This is the hub's half of a folding arm joint on a cargo drone; 400 a year. Datum: the butt face on the tube's axis, x outward, z toward the hinge pin.
- Carbon tube, 35 mm outside, ends at x −40; room for the joint back to x −78. A 3 mm pin locks it at x −55, 45° from z toward y.
- Hinge pin: 5.97 mm, along y at z 13.5, 20 mm under its heads, which are up to 8.5 mm across. The other half's tongue is 11.8 mm wide and folds to 105°, where this part stops it by a flat that faces z in flight, 6.5 mm from the pin's axis.
- Lock collar: M42 × 1.5 thread, engaged from x −22 to −13; 42.5 mm bore beyond, 38.5 mm behind. Unscrewed, it slides back to x −78. Its M4 set screw bears at x −29 and must leave no burr in the way.
- An 11.5 mm cable bundle passes through.
- Load: 76 N m; 2.5 kN on the pin.

Thread, guide and nose must run true to each other, so I turn them in one chucking from 7075 and mill the fork afterwards. Anodising and molybdenum paste keep the thread from galling.

The sleeve is 38.4 mm outside, for the collar to slide on, and its 35.2 mm bore leaves room for adhesive. A groove of 37.8 mm, from x −31 to −24, takes the set screw, so its mark stays below the guide. The thread is 9 mm long: six turns free the collar. The nose, 42.4 mm, fills the collar's bore with 0.1 mm of play.

The fork is 12 mm wide between two 4 mm cheeks. Beside the 6.03 mm pin hole they keep about 46 mm² in all, or 54 MPa at 2.5 kN. The fork's floor is tilted by 15°, so the tongue lands flat on it at 105°. The cable bore is 16 mm, with an eased edge, and opens to 30 mm behind to save weight.

The part in CadQuery (millimetres):

```python
"""Fold socket. Bonded and pinned on the stub: the collar's guide and thread, the butt face, and the hinge's fork, whose floor stops the folded arm."""

import math
import cadquery as cq

LEAD_IN = 0.5
BOND_GAP = 0.2
ARM_TUBE = (35, 31)
DOWEL_HOLE = 3.1
DOWEL_IN = 15
FOLD_ROLL = -135  # the pin lies under the tube and the butt face on top, where thrust shuts it; the arm folds down and aside, as it is longer than the legs
GUIDE_D = 38.4
SLEEVE_BORE = ARM_TUBE[0] + BOND_GAP
COLLAR_BORE, COLLAR_PLAY = 42.5, 0.1
NOSE_D = COLLAR_BORE - COLLAR_PLAY
CABLE_BORE, CABLE_EDGE, LIGHT_BORE, LIGHT_X, FUNNEL_ANGLE = 16, 1, 30, 15, 59
SOCKET_X = -78
SOCKET_SEAT_X = -40
SOCKET_DOWEL_X = SOCKET_SEAT_X - DOWEL_IN
THREAD_D = 42
THREAD_XS = (-22, -13)
THREAD_CHAMFER = 1
RELIEF_L = 3
NECK_D = 39.7
PIN_Z = 13.5
PIN_HOLE = 6.03
LUG_R = 6
FORK_W = 12
CHEEKS_W = 20
NOTCH_Z = 5.5
CHEEK_X = -5
CHEEK_CORNER = 4
FOLD_ANGLE = 105
STOP_Z = 6.5
COLLAR_D = 50
LOCK_GROOVE_XS, LOCK_GROOVE_D = (-31, -24), 37.8  # the collar's set screw bears in a groove, where its mark is out of the collar's way and the screw can follow the collar's wear


def along_x(points):
    """Half section of a piece turned about x, from (x, diameter)."""
    return cq.Workplane("XY").polyline([(x, d / 2) for x, d in points]).close()


def lug_room():
    """All that lies past the butt face, except the round lug, over which the leads bend."""
    lug = cq.Workplane("XZ", origin=(0, 0, PIN_Z)).circle(LUG_R).extrude(COLLAR_D, both=True)
    return (
        cq.Workplane("XZ")
        .center(LUG_R, 0)
        .rect(2 * LUG_R, 2 * COLLAR_D)
        .extrude(COLLAR_D, both=True)
        .cut(lug)
    )


def notches(width, corner, x):
    """Seen from the end: the room on both sides of a lug so wide."""
    return (
        cq.Workplane("YZ", origin=(x, 0, 0))
        .pushPoints([(side * (width + NOSE_D) / 2, NOTCH_Z + NOSE_D / 2) for side in (-1, 1)])
        .rect(NOSE_D, NOSE_D)
        .extrude(COLLAR_D)
        .edges("|X")
        .fillet(corner)
    )


def bore_mouth():
    """The chamfer on the lower half of the cable bore, in the butt face."""
    deep = 2 * CABLE_EDGE
    mouth = along_x(
        [(0, 0), (0, CABLE_BORE + deep), (-deep, CABLE_BORE - deep), (-deep, 0)]
    ).revolve(180, (0, 0), (-1, 0))
    for side in (-1, 1):
        mouth = mouth.union(
            cq.Workplane(
                obj=cq.Solid.makeCone(
                    deep, 0, deep,
                    cq.Vector(0, side * (CABLE_BORE - deep) / 2, 0),
                    cq.Vector(-1, 0, 0),
                )
            )
        )
    return mouth


def dowel_hole(x, d):
    """Through the wall that lies underneath on the aircraft."""
    return (
        cq.Workplane("XY")
        .circle(d / 2)
        .extrude(-COLLAR_D)
        .rotate((0, 0, 0), (1, 0, 0), -FOLD_ROLL)
        .translate((x, 0, 0))
    )


def groove(ends, d, outside):
    return [(ends[0], outside), (ends[0], d), (ends[1], d), (ends[1], outside)]


FUNNEL_X = LIGHT_X + (LIGHT_BORE - CABLE_BORE) / 2 / math.tan(math.radians(FUNNEL_ANGLE))
# A tube's seat, and the wide bore that funnels down to the cable bore.
SOCKET_INSIDE = [
    (SOCKET_X, SLEEVE_BORE + 0.6),
    (SOCKET_X + 0.3, SLEEVE_BORE),
    (SOCKET_SEAT_X, SLEEVE_BORE),
    (SOCKET_SEAT_X, LIGHT_BORE),
    (-FUNNEL_X, LIGHT_BORE),
    (-LIGHT_X, CABLE_BORE),
]
NECK_XS = (THREAD_XS[1], THREAD_XS[1] + RELIEF_L)
SOCKET_SLEEVE = [(SOCKET_X, GUIDE_D - 0.6), (SOCKET_X + 0.3, GUIDE_D)]
SOCKET_THREAD = [
    (THREAD_XS[0], GUIDE_D),
    (THREAD_XS[0], THREAD_D - 2 * THREAD_CHAMFER),
    (THREAD_XS[0] + THREAD_CHAMFER, THREAD_D),
]
SOCKET_NOSE = [(NECK_XS[1], THREAD_D), (NECK_XS[1] + LEAD_IN, NOSE_D)]
STOP_TILT = FOLD_ANGLE - 90

body = along_x([
    *SOCKET_SLEEVE,
    *groove(LOCK_GROOVE_XS, LOCK_GROOVE_D, GUIDE_D),
    *SOCKET_THREAD,
    *groove(NECK_XS, NECK_D, THREAD_D)[:-1],
    *SOCKET_NOSE,
    (LUG_R, NOSE_D),
    (LUG_R, CABLE_BORE),
    *SOCKET_INSIDE[::-1],
]).revolve(360, (0, 0), (1, 0))

fork = (
    cq.Workplane("XY")
    .box(COLLAR_D, FORK_W, COLLAR_D, centered=(False, True, False))
    .translate((-STOP_Z, 0, -PIN_Z))
    .rotate((0, 0, 0), (0, 1, 0), -STOP_TILT)
    .translate((0, 0, PIN_Z))
)
pin_hole = (
    cq.Workplane("XZ", origin=(0, 0, PIN_Z))
    .circle(PIN_HOLE / 2)
    .extrude(COLLAR_D / 2, both=True)
)

result = (
    body.cut(lug_room())
    .cut(fork)
    .cut(notches(CHEEKS_W, CHEEK_CORNER, CHEEK_X))
    .cut(pin_hole)
    .cut(bore_mouth())
    .cut(dowel_hole(SOCKET_DOWEL_X, DOWEL_HOLE))
)
```
